This conductor carries about 3 kV from a spring contact in a vacuum gauge's removable head, through a soda-lime glass seal, to the anode rod, and it is also the rod's only support. With zero at the floor of the rod's socket, the socket is 1.55 mm in bore and 5 mm deep, the glass lies from 13.5 to 15.5 mm and has a 1.55 mm hole, and the contact, made for a 1 mm pin, presses at 21.0 mm. When the head is pulled off, this contact must part later than 2.2 mm of travel, where a safety contact opens, and before 3.8 mm, where earth parts. The rod weighs about 1.7 g and may hang sideways; the lower end sees process gas at up to 6 bar absolute, where zinc and plastic are barred, and the yearly need is 5,000.

Two diameters are needed: 1 mm for the contact, and something stiffer to hold the rod. The pin is 1.5 mm thick from the socket into the glass, which makes it 1.5⁴ = 5 times as stiff as 1 mm wire. The rod's weight then matters little, even with the gauge on its side. A short cone inside the top of the seal leads down to 1 mm.

The overall length is 23.7 mm. The tip stands 2.7 mm beyond the point where the contact presses, so on pulling it parts after the safety contact and before earth. Its end is chamfered to find the contact.

The metal must shrink with the glass. It is listed as Kovar, but the grade meant is 52% nickel-iron, which matches soda-lime glass; true Kovar shrinks less and would strain the seal. The parts list must be changed to 52% nickel-iron before any wire is ordered.

Straight 1.5 mm wire is cut to length and its contact end ground down.

CAD program (CadQuery, mm):

```python
"""Anode pin."""

import cadquery as cq

BODY_Z = 68
BREAK = 0.3
SPIGOT = 2
ANODE_BEAD_L = 7.2
EYELET_L = 3.8
EYELET_SEAL = 1.5
PIN_D = 1
ANODE_Z = 20
ANODE_L = 45
ANODE_SOCKET = 5
ANODE_STEM_D = 1.5
ANODE_TIP_Z = 83.7
ANODE_BEAD_Z = BODY_Z - SPIGOT + EYELET_L - EYELET_SEAL
ANODE_SEAL_Z = ANODE_BEAD_Z + ANODE_BEAD_L
ANODE_PIN_Z = ANODE_Z + ANODE_L - ANODE_SOCKET


def pointed(length, d=PIN_D):
    """Wire with pointed ends, which finds its contact."""
    return (
        cq.Workplane("XY")
        .circle(d / 2)
        .extrude(length)
        .edges("%CIRCLE")
        .chamfer(BREAK + (d - PIN_D) / 2)
    )


pin = pointed(ANODE_TIP_Z - ANODE_PIN_Z).union(
    pointed(ANODE_SEAL_Z - ANODE_PIN_Z + (ANODE_STEM_D - PIN_D) / 2, ANODE_STEM_D)  # carries the rod through the glass
)

result = pin
```
